- Platform in a lamp's collar, carrying a turning picture drum, its motor, the LEDs and the dome. 50,000 a year.
- Datum: tops of three hull brackets (z 0), on the collar's axis; screws at radius 43.5, at 90°, 210° and 330°. Collar bore: radius 49.75.
- Dome: rim at radius 47.5 to 49.5 stands at z 2 and carries 100 N; it turns 20° to lock and has a ramped notch, 0.8 deep, at 0°.
- Acetal turntable: running ring at radius 35.5 to 36.9, foot at z 2; bore 41.1 across; rim radius 39.5, top z 9. It must stay down when its load is lifted.
- Motor below: shaft 27.95 in front of the axis, boss 9 across, ear faces at z -5, ears 35 apart and 8 nearer the axis.
- LED board: z 11, screws at x ±13.5.
- Motor and LED plugs are reached through the middle.

Gear mesh depends on where motor and turntable stand to each other, so one ABS moulding locates both.

- The plate is 2 mm thick and 99 across, so the dome's rim stands on it.
- Two low walls form a greased groove 2.2 wide for the running ring. A journal 4.5 high, with 0.15 of radial play, centres the turntable's bore and follows its draft.
- A collar below takes the motor's boss with 0.05 of play; two bosses take its ears.
- Three posts outside the rim end 0.3 above the turntable. Washer-head screws on them reach 0.9 over it.
- The middle is open, 35 across, for the plugs. Tongues carry the two LED posts into it.
- Two slots free a spring finger at the rim, 1.7 thick and 14 long to its ridge. Ducking 0.8 strains it by 3 x 1.7 x 0.8 / (2 x 14²) = 1%. Its release force is to be tested.

CAD program (CadQuery, mm):

```python
"""Deck. The brief's z 0 lies at DECK_Z, 76, here; the front is toward -Y."""

from math import radians, tan
import cadquery as cq

WALL = 2
RIB = 1.2
PLAY = 0.2
DRAFT = 1
LONG_DRAFT = 0.6  # on the screw holes and the journal
SLOPE, LEAN = tan(radians(DRAFT)), tan(radians(LONG_DRAFT))
PILOT, CLEAR, BOSS = 2.1, 3, 5.5
DOME_R = 49.5
NOTCH_AT = 90
CATCH_END = 3
CATCH_SLOT = 1.2
CATCH_SINK = 0.3
DOME_RIDGE = (3, 1.1, 45)
DOME_CATCH_X = 40.5
DOME_CATCH_L = 14
DECK_Z = 76
DECK_TOP = DECK_Z + WALL
DECK_SCREW_R = 43.5
DECK_HOLE_R = 17.5
MODULE = 0.7
PINION_TEETH = 13
GEAR_TEETH = 67
TABLE_TOP = 85
TABLE_HOLE = 20.5
JOURNAL_H, JOURNAL_T, JOURNAL_PLAY, BOSS_PLAY = 4.5, 1.4, 0.15, 0.05  # radial plays, which the tooth force takes up outward
CENTRES = MODULE * (PINION_TEETH + GEAR_TEETH) / 2 - BOSS_PLAY  # they run at 28.15, with a contact ratio of 1.33
RUNNER_R, RUNNER_T, GROOVE_H, GROOVE_PLAY = 35.5, 1.4, 1.5, 0.4
KEEPER_AT = 30
KEEPER_R = 42.6
KEEPER_Z = 85.3
KEEPER_POST = 5.2
MOTOR_Z = 71
CAN_OFFSET = 8
EAR_PITCH = 35
MOTOR_BOSS = (9, 1.5)
MOTOR_POST = 6.2
CAN_Y = CAN_OFFSET - CENTRES
LED_Z = 87
LED_POST_X = 13.5


def post(d, z0, z1, slope=SLOPE):
    """A drafted round body on the z axis: d across at z0, widening toward z1."""
    wide = d / 2 + abs(z1 - z0) * slope
    low, high = (d / 2, wide) if z1 > z0 else (wide, d / 2)
    return cq.Solid.makeCone(low, high, abs(z1 - z0), cq.Vector(0, 0, min(z0, z1)))


def pilot(z0, z1):
    """The drafted hole for a tapping screw, from its mouth at z0 to its floor at z1."""
    return post(PILOT, z0, z1, -LEAN)


def bore_r(z):
    """The turntable's drafted bore, on which it runs."""
    return TABLE_HOLE + (TABLE_TOP - z) * LEAN


deck = (
    cq.Workplane("XY", origin=(0, 0, DECK_Z))
    .circle(DOME_R)
    .extrude(WALL)
    .faces("<Z")
    .edges()
    .chamfer(0.5)
)
for r in (RUNNER_R - GROOVE_PLAY - RIB, RUNNER_R + RUNNER_T + GROOVE_PLAY):  # the turntable's weight rides in this groove, greased
    deck = deck.union(
        cq.Workplane("XY", origin=(0, 0, DECK_TOP)).circle(r + RIB).circle(r).extrude(GROOVE_H)
    )
deck = deck.edges(">Z").sort(lambda e: e.radius())[1:3].chamfer(0.3)

top = DECK_TOP + JOURNAL_H  # a journal inside the gear centres the turntable
foot_r, top_r = bore_r(DECK_TOP) - JOURNAL_PLAY, bore_r(top) - JOURNAL_PLAY
journal = (
    cq.Workplane("XZ")
    .polyline([
        (top_r - JOURNAL_T - 0.1, DECK_TOP),
        (foot_r, DECK_TOP),
        (top_r + 0.5 * LEAN, top - 0.5),
        (top_r - 0.5, top),
        (top_r - JOURNAL_T, top),
    ])
    .close()
    .revolve(360, (0, 0, 0), (0, 1, 0))
)
deck = deck.union(journal)

keepers = cq.Workplane("XY").polarArray(KEEPER_R, KEEPER_AT, 360, 3)
deck = deck.union(keepers.eachpoint(post(KEEPER_POST, KEEPER_Z, DECK_TOP)))
deck = deck.cut(keepers.eachpoint(pilot(KEEPER_Z, DECK_Z)))

leds = cq.Workplane("XY").pushPoints([(-LED_POST_X, 0), (LED_POST_X, 0)])
deck = deck.union(leds.eachpoint(post(BOSS, LED_Z, DECK_TOP)))
deck = deck.cut(leds.eachpoint(pilot(LED_Z, DECK_TOP)))

ears = cq.Workplane("XY").pushPoints([(-EAR_PITCH / 2, CAN_Y), (EAR_PITCH / 2, CAN_Y)])  # the motor hangs on two bosses
deck = deck.union(ears.eachpoint(post(MOTOR_POST, MOTOR_Z, DECK_Z)))
deck = deck.cut(ears.eachpoint(pilot(MOTOR_Z, DECK_TOP)))

collar = cq.Workplane("XY").pushPoints([(0, -CENTRES)])  # a collar centres the motor's boss
deck = deck.union(collar.eachpoint(post(MOTOR_BOSS[0] + PLAY + 2 * RIB, MOTOR_Z, DECK_Z)))
deck = deck.cut(collar.eachpoint(post(MOTOR_BOSS[0] + 2 * BOSS_PLAY, MOTOR_Z, DECK_TOP)))

floor = cq.Workplane("XY", origin=(0, 0, DECK_Z))
opening = floor.circle(DECK_HOLE_R).extrude(WALL)  # open in the middle, where the motor and the LEDs are plugged in
tongues = (
    cq.Workplane("XY", origin=(0, 0, DECK_Z))
    .pushPoints([(-DECK_HOLE_R, 0), (DECK_HOLE_R, 0)])
    .slot2D(2 * (DECK_HOLE_R - LED_POST_X) + BOSS + WALL, BOSS + WALL)
    .extrude(WALL)
)
deck = deck.cut(opening.cut(tongues))
screws = (
    cq.Workplane("XY", origin=(0, 0, DECK_Z))
    .polarArray(DECK_SCREW_R, NOTCH_AT, 360, 3)
    .circle(CLEAR / 2)
    .extrude(WALL)
)
deck = deck.cut(screws)

# the dome's catch is cut free from the rim
deck = deck.cut(
    cq.Workplane("XY", origin=(DOME_CATCH_X - CATCH_SLOT, -DOME_CATCH_L, DECK_Z))
    .box(CATCH_SLOT, DOME_CATCH_L + CATCH_END, WALL, centered=False)
)
deck = deck.cut(
    cq.Workplane("XY", origin=(DOME_CATCH_X - CATCH_SLOT, CATCH_END, DECK_Z))
    .box(DOME_R, CATCH_SLOT, WALL, centered=False)
)
deck = deck.cut(
    cq.Workplane("XY", origin=(DOME_CATCH_X - CATCH_SLOT / 2, -DOME_CATCH_L, DECK_TOP - CATCH_SINK))
    .box(DOME_R, DOME_CATCH_L + CATCH_END + CATCH_SLOT / 2, WALL, centered=False)
)

wide, high, ramp = DOME_RIDGE
crest = wide / 2 - high / tan(radians(ramp))
ridge = (
    cq.Workplane("YZ", origin=(DOME_R - WALL / 2 - 0.2, 0, DECK_TOP))
    .polyline([
        (-wide / 2, -CATCH_SINK),
        (wide / 2, -CATCH_SINK),
        (crest, high - CATCH_SINK),
        (-crest, high - CATCH_SINK),
    ])
    .close()
    .extrude(WALL / 2, both=True)
)
deck = deck.union(ridge)

result = deck
```
